This housing covers an infrared obstacle sensor that plugs onto a drone's roof. Four emitters look out to the sides, and one receiver in the middle hears the echoes through a dome on top. Light inside the housing must not go straight from emitter to receiver.

Origin under the dome on the mounting face, y forward, z up:
- A base plate closes the bottom up to z = 1.2.
- Board: x ±9.8, y −11.2 to 12.8, top face at z = 6.3.
- Emitter eyes at z = 8.5: left and right at y = 1, front and rear at x = 0. Their lenses reach x ±10.1 and y −11.5 and 13.1.
- Two 1.4 × 5 mm screws come from below at (6.4, 9.8) and (−6.4, −8.6) and clamp the board.
- Dome: 5.4 mm in diameter through the roof, with a 7.4 mm flange under it at z = 13.4.

Handled by the owner; dry use. 100,000 a year.

Stray light is the hard point. A tube hangs from the roof round the receiver and ends on the board at z = 6.3. Its bore is about 8.8 mm, which also lets the dome's flange in from below, and its wall is about 1 mm. The ABS must be coloured with carbon black, which blocks infrared; many dark dyes let it through. It moulds the tube together with the box.

The box is 23 mm wide and 28.7 mm long and stands from z = 1.2 to 14.6, with a front collar standing 0.4 mm proud. Side walls and roof are 1.2 mm. The end walls are 1.8 mm, so their recessed panels still leave 1 mm.

Each emitter looks out through a 2.6 mm window at z = 8.5. The side windows pass through ears that bring the width to 28.4 mm. Ears, panels and windows need slides in the mould, one on each side.

Two bosses reach down to the board's top at the screw positions, so the same screws hold board, base and cover. The roof's hole is 5.5 mm, 0.1 more than the dome.

CAD program (CadQuery, mm):

```python
"""Module cover."""

import math
import cadquery as cq

WALL = 1.2
SMALL_T = 0.8
SENSOR_W, SENSOR_FRONT, SENSOR_REAR, SENSOR_H, SENSOR_R, COLLAR_Y, COLLAR_STEP = 23, 15.2, -13.5, 14.6, 3.5, 8.7, 0.4
EAR_PLAN, EAR_Z = [(11, -5.2), (14.2, -4.7), (14.2, 6.7), (11, 7.2)], (5.9, 11)
DOME_D = 5.4
EYE_D = 2.6
EYE_Z = 8.5
EYE_Y = 1
SHROUD_BORE = 8.8
SENSOR_BOARD_Z = 5.5
SENSOR_SCREWS = [(6.4, 9.8), (-6.4, -8.6)]
SMALL_PILOT = 1.1
SMALL_BOSS = 3


def slope(degrees):
    return math.tan(math.radians(degrees))


def peg(d, z0, z1, draft=0.5):
    """A boss or core pin: d across at its tip z0, growing toward its root z1."""
    length = abs(z1 - z0)
    return cq.Workplane(obj=cq.Solid.makeCone(
        d / 2, d / 2 + length * slope(draft), length, cq.Vector(0, 0, z0), cq.Vector(0, 0, z1 - z0)
    ))


def across(profile, half=60):
    """A side profile (y, z) carried right across the body."""
    return cq.Workplane("YZ").polyline(profile).close().extrude(half, both=True)


def sensor_block(half, bottom, top, radius, y0):
    """A length of the case from y0 forward, with its upper corners rounded."""
    return (
        cq.Workplane("XZ", origin=(0, y0, 0))
        .polyline([(-half, bottom), (half, bottom), (half - 0.2, top), (0.2 - half, top)])
        .close()
        .extrude(y0 - SENSOR_FRONT - 1)
        .edges("|Y and >Z")
        .fillet(radius)
    )


def sensor_case(wall):
    """The module's rounded box, or with wall the room in it."""
    top, bottom = SENSOR_H - wall, WALL - (wall > 0)
    half = SENSOR_W / 2 - wall
    case = sensor_block(half, bottom, top, SENSOR_R - wall, SENSOR_REAR - 1)
    if not wall:
        case = case.union(
            sensor_block(half + COLLAR_STEP, bottom, top + COLLAR_STEP, SENSOR_R + COLLAR_STEP, COLLAR_Y)
        )
    rear, front = SENSOR_REAR + 1.5 * wall, SENSOR_FRONT - 1.5 * wall
    return case.intersect(across([
        (rear, 0), (front, 0), (front - 0.2, top - 0.2),
        (front - 1.2, top + 0.8), (rear + 1.8, top + 0.8), (rear + 0.2, top - 0.8),
    ]))


def sensor_ear():
    """The ear on the +x side, its outer corners rounded."""
    root0, tip0, tip1, root1 = EAR_PLAN
    dx, dy = 0.48 * (tip0[0] - root0[0]), 0.48 * (tip0[1] - root0[1])
    back = math.hypot(dx, dy)
    ear = (
        cq.Workplane("XY", origin=(0, 0, EAR_Z[0]))
        .moveTo(*root0)
        .lineTo(tip0[0] - dx, tip0[1] - dy)
        .bezier([tip0, (tip0[0], tip0[1] + back)], includeCurrent=True)
        .lineTo(tip1[0], tip1[1] - back)
        .bezier([tip1, (tip1[0] - dx, tip1[1] + dy)], includeCurrent=True)
        .lineTo(*root1)
        .close()
        .extrude(EAR_Z[1] - EAR_Z[0])
    )
    # a recess in each ear, round its window
    recess = (
        cq.Workplane("YZ", origin=(EAR_PLAN[1][0] - 1.8, EYE_Y, EYE_Z))
        .slot2D(7, EYE_D + 0.1)
        .extrude(2, taper=-3)
    )
    return ear.cut(recess)


def make_module_cover():
    ear = sensor_ear()
    cover = sensor_case(0).union(ear).union(ear.mirror("YZ")).cut(sensor_case(WALL))

    panel = cq.Sketch().rect(18, 9.5).vertices().fillet(2.8)
    for y, way in ((SENSOR_REAR + 0.8, -1), (SENSOR_FRONT - 0.8, 1)):  # recessed end panels
        plane = cq.Plane(origin=(0, y, EYE_Z - 0.7), xDir=(1, 0, 0), normal=(0, way, 0))
        cover = cover.cut(cq.Workplane(plane).placeSketch(panel).extrude(1.5, taper=-15))

    cover = cover.cut(
        cq.Workplane("YZ", origin=(0, EYE_Y, EYE_Z)).circle(EYE_D / 2).extrude(20, both=True)
    ).cut(
        cq.Workplane("XZ", origin=(0, 0, EYE_Z)).circle(EYE_D / 2).extrude(20, both=True)
    )

    floor = SENSOR_BOARD_Z + SMALL_T  # a tube stands on the board round the receiver, and shuts the emitters' light out
    cover = (
        cover.union(peg(SHROUD_BORE + 2.1, floor, SENSOR_H - 0.6))
        .cut(peg(SHROUD_BORE, SENSOR_H - WALL, floor - 1))
        .cut(cq.Workplane("XY", origin=(0, 0, 10)).circle((DOME_D + 0.1) / 2).extrude(10))
    )
    for x, y in SENSOR_SCREWS:
        cover = cover.union(peg(SMALL_BOSS, floor, SENSOR_H - 0.6).translate((x, y, 0)))
        cover = cover.cut(peg(SMALL_PILOT, SENSOR_H - 2.5, floor).translate((x, y, 0)))
    return cover


result = make_module_cover()
```
